Five air tubes come along the forearm to a glove, and somebody will snag them. This piece sits on the cuff, 2 mm loop fabric, and keeps that pull away from the finger joints. A hood closes over it without tools.

Datum: the cuff's surface under the middle, X toward the fingers. The tubes are 6 mm polyurethane, side by side at 6 mm pitch, axes 5.5 mm up. By X 13 they have spread to 8.5 mm pitch.

The hood covers X -15.5 to 17.5 and is 55 mm wide and 12 high. Its roof's underside is 10.4 mm up and needs support near the rear. Its front wall starts at X 15.9. Along each side runs an inward lip, its edge 24.3 mm from the middle at the rear and 24.1 at X 3, its top 2.1 mm up at the rear and 2.3 at X 3; the lips end at X 8 and need a stop there. The rear is open and yours to close, up to X -17.5. 10,000 a year.

The pull has to go from tubes to cloth by the shortest way. A 2 mm end wall closes the rear, with five 5.6 mm holes run into one slot, so each 6 mm tube is nipped as it is threaded through. The wall stands on a 1.6 mm floor, which is sewn to the cuff through ten 1.6 mm holes.

At each side a lug stands out to 25 mm from the middle, so it overlaps the hood's lip by at least 0.7 mm. Its underside is 2.4 mm up, 0.1 to 0.3 mm above the lip. The lugs run only from X -13 to 3, away from the hood's stiff front wall, where its sides can spread. Ears at X 8.2 stop the lips from sliding forward.

Two ribs beside the tubes reach 10.35 mm and carry the roof if someone leans on it. It is moulded in ABS, and one slide forms the face of the end wall and the slot.

The model, in CadQuery:

```python
"""Guide base. Sewn to the cuff: a floor with the wrist end wall, and a rib, a lug and an ear at each side."""

from math import radians, tan
import cadquery as cq

SEWING_HOLE = 1.6
DRAFT = 0.7
TUBE_DIAMETER = 6
TUBE_GRIP = 5.6  # the holes that take the pull of a tube
DIGITS = ("Thumb", "Index", "Middle", "Ring", "Little")
GUIDE_LENGTH, GUIDE_WIDTH, GUIDE_HEIGHT = 35, 55, 12
GUIDE_SHOULDER, GUIDE_HEEL, GUIDE_LEAN, GUIDE_EDGE = 5, 2.4, 7, 0.8
GUIDE_END_WALL = 2
GUIDE_WALL = 1.6
GUIDE_FLOOR_WIDTH, GUIDE_LUG, GUIDE_LUG_HEIGHT, GUIDE_LUG_LAND = 47.8, 1.1, 3, 0.5
GUIDE_LUG_SPAN, GUIDE_LIP_END = (-13, 3), 8  # the lugs stand where the hood can spread; the base's ears lie before the lips
GUIDE_PLAY, GUIDE_DRAFT = 0.2, 0.55
GUIDE_POST, GUIDE_POST_PITCH = (5, 1.3), 39  # the hood's roof rests on two ribs of the end wall
GUIDE_SEWING_PITCH, GUIDE_SEWING_HOLES = (16, 4), (2, 5)
TUBE_HEIGHT = 5.5


def guide_section():
    half, lean = GUIDE_WIDTH / 2, (GUIDE_HEIGHT - GUIDE_HEEL) * tan(radians(GUIDE_LEAN))
    return [(GUIDE_HEEL - half, 0), (half - GUIDE_HEEL, 0), (half, GUIDE_HEEL), (half - lean, GUIDE_HEIGHT), (lean - half, GUIDE_HEIGHT),
            (-half, GUIDE_HEEL)]


GUIDE_SEAM = GUIDE_END_WALL - GUIDE_LENGTH / 2


def hose_slot():
    """Five holes side by side, run into one another. They are tight on the tubes, and take the pull of the hose."""
    return (
        cq.Sketch()
        .rarray(TUBE_DIAMETER, 1, len(DIGITS), 1)
        .circle(TUBE_GRIP / 2)
        .reset()
        .rect(TUBE_DIAMETER * (len(DIGITS) - 1), TUBE_DIAMETER * 2 / 3)
        .clean()
    )


floor_end, half, lug_top = GUIDE_LENGTH / 2 - GUIDE_WALL - GUIDE_PLAY, GUIDE_FLOOR_WIDTH / 2, GUIDE_HEEL + GUIDE_LUG_HEIGHT

# End wall, with its inner face drafted
base = (
    cq.Workplane("YZ", origin=(GUIDE_SEAM, 0, 0))
    .polyline(guide_section())
    .close()
    .extrude(-GUIDE_END_WALL)
    .edges("|X")
    .edges(">Z")
    .fillet(GUIDE_SHOULDER)
)
base = base.faces("<X").edges().filter(lambda e: e.Center().z > GUIDE_HEEL + 1).chamfer(GUIDE_EDGE)
draft_height = 2 * GUIDE_HEIGHT
draft = (
    cq.Workplane("XZ")
    .polyline([(GUIDE_SEAM, 0), (GUIDE_SEAM, draft_height), (GUIDE_SEAM - draft_height * tan(radians(DRAFT)), draft_height)])
    .close()
    .extrude(GUIDE_WIDTH, both=True)
)
hose = cq.Workplane("YZ", origin=(0, 0, TUBE_HEIGHT)).placeSketch(hose_slot()).extrude(-GUIDE_LENGTH)
base = base.cut(draft).cut(hose)

# Floor and ears
for start, width in ((-GUIDE_LENGTH / 2, GUIDE_FLOOR_WIDTH), (GUIDE_LIP_END + GUIDE_PLAY, GUIDE_WIDTH - 2 * GUIDE_HEEL + 1)):
    base = base.union(
        cq.Workplane("XY", origin=(start, 0, 0)).box(floor_end - start, width, GUIDE_WALL, centered=(False, True, False))
    )

# Lugs
lugs = (
    cq.Workplane("YZ", origin=(GUIDE_LUG_SPAN[0], 0, 0))
    .polyline([(half - GUIDE_WALL, GUIDE_WALL), (half, GUIDE_WALL), (half, GUIDE_HEEL), (half + GUIDE_LUG, GUIDE_HEEL),
               (half + GUIDE_LUG - 0.05, GUIDE_HEEL + GUIDE_LUG_LAND), (half - GUIDE_LUG_LAND, lug_top),
               (half - GUIDE_WALL + 0.1, lug_top)])
    .close()
    .extrude(GUIDE_LUG_SPAN[1] - GUIDE_LUG_SPAN[0])
    .mirror("XZ", union=True)
)

# Ribs of the end wall
posts = (
    cq.Workplane("XY", origin=(GUIDE_SEAM + GUIDE_POST[0] / 2 - GUIDE_END_WALL / 2, 0, GUIDE_WALL))
    .rarray(1, GUIDE_POST_PITCH, 1, 2)
    .rect(*GUIDE_POST)
    .extrude(GUIDE_HEIGHT - 2 * GUIDE_WALL - GUIDE_PLAY / 4, taper=GUIDE_DRAFT)
)

# Sewing holes
holes = (
    cq.Workplane("XY")
    .rarray(*GUIDE_SEWING_PITCH, *GUIDE_SEWING_HOLES)
    .circle(SEWING_HOLE / 2)
    .extrude(GUIDE_WALL, both=True)
)

result = base.union(lugs).union(posts).cut(holes)
```
